Each of a motor's twelve stator teeth needs an insulating cap at both ends of its steel stack, 240,000 a year of one kind. The tooth is 11 mm wide, its sector spans 30 degrees, and 48 turns of 1.0 mm wire fill the space between 37.8 and 51 mm from the motor's axis. The stack offers two holes on the tooth's centreline: 2.5 mm at radius 54.2 and 1.6 mm at radius 38.4. At the rear end a 1.6 mm circuit board lies 9 mm above the stack, with a 2.2 mm locating hole at radius 52.5, and two 1.2 x 10 mm terminal pins, 52.8 mm out along the centreline and 6 mm either side of it, join the board to the coil's ends. The winding runs hot and carries mains voltage.

Insulation, wire guide and board support go into one moulding of flame-retardant PA6-GF30. The mould parts at the face that lies on the stack.

A 3 mm bridge with rounded edges carries the wire over the tooth. Two 1.4 mm walls, 9 mm high, hold the turns in; they are 16 mm wide at the bore and 25 mm at the back, where the sector is wider. Their tops carry the board.

Two tapered pegs, 0.1 mm under their holes at the root, locate the cap until the winding ties it down.

The pin holes start 2 mm above the stack, so the pins end at 12 mm. The board's peg ends at 12.6 mm and finds its hole first. Notches above 6 mm let the coil's ends cross the wall to the pins. Front caps leave the pin holes empty, which saves a second mould.

The model, in CadQuery:

```python
"""Tooth cap."""

import cadquery as cq

CORE_DRAFT = 2
TOOTH_WIDTH = 11
SHOE_BACK = 37.8
YOKE_FACE = 51
PEGS, PEG_PLAY, PEG_LENGTH = ((54.2, 2.5), (38.4, 1.6)), 0.1, 3  # radius and diameter of the two holes that hold a tooth cap
BRIDGE, CAP_FENCE, FENCE_WALL, FENCE_WIDTHS = 3, 9, 1.4, (16, 25)  # tooth cap: under the wire, and the two walls beside it
TERMINAL, TERMINAL_PLACE, TERMINAL_AT, TERMINAL_FIT = (1.2, 10), (52.8, 6), 2, 0.01  # two pins in each rear cap: size, place, foot above the stack; their knurl is drawn plain
POST_D, POST_HEIGHT = 3.6, 6  # a coil's end passes the fence over the post, and is wrapped and soldered on the pin
BOARD_PEG, BOARD_PEG_R, BOARD_POST = (2, 3.6), 52.5, 3  # it stands higher than the pins, and finds the board first

TERMINALS = [(TERMINAL_PLACE[0], side * TERMINAL_PLACE[1]) for side in (-1, 1)]  # a coil's start and finish

fence, (peg, peg_height) = YOKE_FACE + FENCE_WALL / 2, BOARD_PEG
cap = (
    cq.Workplane("XY", origin=(SHOE_BACK - FENCE_WALL / 2, 0, 0))
    .rect(YOKE_FACE - SHOE_BACK + FENCE_WALL, TOOTH_WIDTH, centered=(False, True))
    .extrude(BRIDGE, taper=1)
    .faces(">Z")
    .edges("|X")
    .fillet(0.8)
)

# the walls that hold the winding and carry the board
wall_profiles = (
    cq.Sketch()
    .push([(SHOE_BACK - FENCE_WALL / 2, 0)])
    .rect(FENCE_WALL, FENCE_WIDTHS[0])
    .reset()
    .push([(fence, 0)])
    .rect(FENCE_WALL, FENCE_WIDTHS[1])
    .reset()
    .vertices()
    .fillet(0.4)
)
walls = cq.Workplane("XY").placeSketch(wall_profiles).extrude(CAP_FENCE, taper=1)
cap = (
    cap.union(walls)
    .faces(cq.selectors.NearestToPointSelector(((SHOE_BACK + YOKE_FACE) / 2, 0, BRIDGE)))
    .edges("|Y")
    .fillet(0.4)
)

# foot
foot = (
    cq.Workplane("XY", origin=(fence, 0, 0))
    .rect(PEGS[0][0] + 2 - fence, 6, centered=(False, True))
    .extrude(FENCE_WALL, taper=1)
)
cap = cap.union(foot)

# posts for the pins
posts = cq.Workplane("XY").pushPoints(TERMINALS).circle(POST_D / 2 - 0.05).extrude(POST_HEIGHT, taper=1)
cap = cap.union(posts)

# notches for the coil's ends
notches = (
    cq.Workplane("XY", origin=(0, 0, POST_HEIGHT))
    .pushPoints(TERMINALS)
    .rect(2 * POST_D, POST_D)
    .extrude(CAP_FENCE, taper=-CORE_DRAFT)
)
pin_holes = (
    cq.Workplane("XY", origin=(0, 0, TERMINAL_AT))
    .pushPoints(TERMINALS)
    .circle((TERMINAL[0] - TERMINAL_FIT) / 2)
    .extrude(POST_HEIGHT)
)
cap = cap.cut(notches).cut(pin_holes)

# post and peg for the board
board_post = cq.Workplane("XY", origin=(BOARD_PEG_R, 0, 0)).circle(BOARD_POST / 2 - 0.05).extrude(CAP_FENCE, taper=1)
board_peg = cq.Workplane("XY", origin=(BOARD_PEG_R, 0, CAP_FENCE)).circle(peg / 2).extrude(peg_height, taper=7)
cap = cap.union(board_post).union(board_peg)

for r, d in PEGS:
    radius = (d - PEG_PLAY) / 2
    cap = cap.union(
        cq.Workplane(
            obj=cq.Solid.makeCone(radius, radius - 0.1, PEG_LENGTH, pnt=cq.Vector(r, 0, 0), dir=cq.Vector(0, 0, -1))
        )
    )

result = cap
```
